A serving robot's bowl-shaped head needs a dark face panel. Heights are measured down from the rim, angles from straight ahead.

- The head's wall is a cone, 187 mm in radius at the rim and narrowing downward by 5°. A recess 1.2 mm deep takes the panel, which should lie flush.
- The recess's top edge is 12 mm down. Its lower edge lies in a plane that slopes down toward the front by 23.5° and crosses the head's axis 52 mm down. The recess ends 85 mm behind that axis on both sides.
- Two eye lenses, 39.8 mm across, come through at 29° to either side, 47 mm down.
- An infrared range sensor looks out straight ahead, 95 mm down, and must see through the panel.
- Visitors touch it and staff wipe it daily. No screws in sight.
- 50 a year.

Because the wall is a plain cone, the panel can be cut from flat sheet and rolled hot over a form; no mould cavity is needed. I choose 1 mm smoked polycarbonate that passes infrared. The range sensor then needs no window, and the face stays unbroken except for the eyes.

One millimetre of sheet and a thin glue line on its back fill the 1.2 mm recess, so the face is flush. A 1.2 mm gap all round takes up scatter in the recess's edges.

The panel wraps more than half-way round the head. Its ends lie about 330 mm apart and must pass a width of about 370, so it is sprung open by some 40 mm when fitted. Thin, tough sheet allows that.

The eye holes are 40.5 mm, 0.35 mm clear of the lenses, and are bored after rolling so that they stay round.

The part in CadQuery (millimetres):

```python
"""Visor. Z is up from the floor, and the head's rim is z = 950; the z axis is the head's axis, and x points straight ahead."""

import math
import cadquery as cq

SIDES = (-1, 1)
BOND = 0.1  # half the glue line behind the visor
HEAD_Z = 738
RIM_Z = 950
RIM_R = 191
FLARE = 5
BEAD = 4
VISOR_TOP, VISOR_SIDE_Z, VISOR_SLOPE, VISOR_TIP = 938, 898, 23.5, 3  # the lower edge lies in a sloping plane
VISOR_T, VISOR_GAP, RECESS = 1, 1.2, 1.2
EYE_ANGLE = 29
EYE_Z = 903
EYE_HOLE_D = 40.5


def tan(degrees):
    return math.tan(math.radians(degrees))


def polar(r, degrees):
    return r * math.cos(math.radians(degrees)), r * math.sin(math.radians(degrees))


def head_r(z):
    return RIM_R - BEAD - (RIM_Z - z) * tan(FLARE)


def on_cone(r, z, angle, lean):
    """On a wall that leans inward by lean: z points out of it, y up along it."""
    out, up = polar(1, lean)
    return cq.Plane(origin=(*polar(r, angle), z), xDir=(*polar(1, angle + 90), 0), normal=(*polar(out, angle), up))


def on_head(angle, z):
    return on_cone(head_r(z), z, angle, -FLARE)


def head_band(outer, inner):
    """A cone between two depths under the head's outside."""
    return (
        cq.Workplane("XZ")
        .polyline([(head_r(HEAD_Z) - inner, HEAD_Z), (head_r(HEAD_Z) - outer, HEAD_Z), (head_r(RIM_Z) - outer, RIM_Z), (head_r(RIM_Z) - inner, RIM_Z)])
        .close()
        .revolve(360, (0, 0, 0), (0, 1, 0))
    )


def visor_wedge(grow):
    """The visor's field as seen from the side, grown all round."""
    top, side_z, reach = VISOR_TOP + grow, VISOR_SIDE_Z - grow * math.hypot(1, tan(VISOR_SLOPE)), RIM_R + 10
    tip = (VISOR_SIDE_Z + VISOR_TIP - VISOR_TOP) / tan(VISOR_SLOPE) - grow
    return (
        cq.Workplane("XZ")
        .polyline([(tip, top), (tip, side_z - tip * tan(VISOR_SLOPE)), (reach, side_z - reach * tan(VISOR_SLOPE)), (reach, top)])
        .close()
        .extrude(reach, both=True)
    )


VISOR_DEPTH = RECESS - 2 * BOND - VISOR_T

field = head_band(VISOR_DEPTH, RECESS).intersect(visor_wedge(-VISOR_GAP))
skin = max(field.faces().vals(), key=lambda face: face.Area())
visor = cq.Workplane(obj=skin.thicken(-VISOR_T))
for side in SIDES:
    visor = visor.cut(cq.Workplane(on_head(side * EYE_ANGLE, EYE_Z)).circle(EYE_HOLE_D / 2).extrude(12, both=True))

result = visor
```
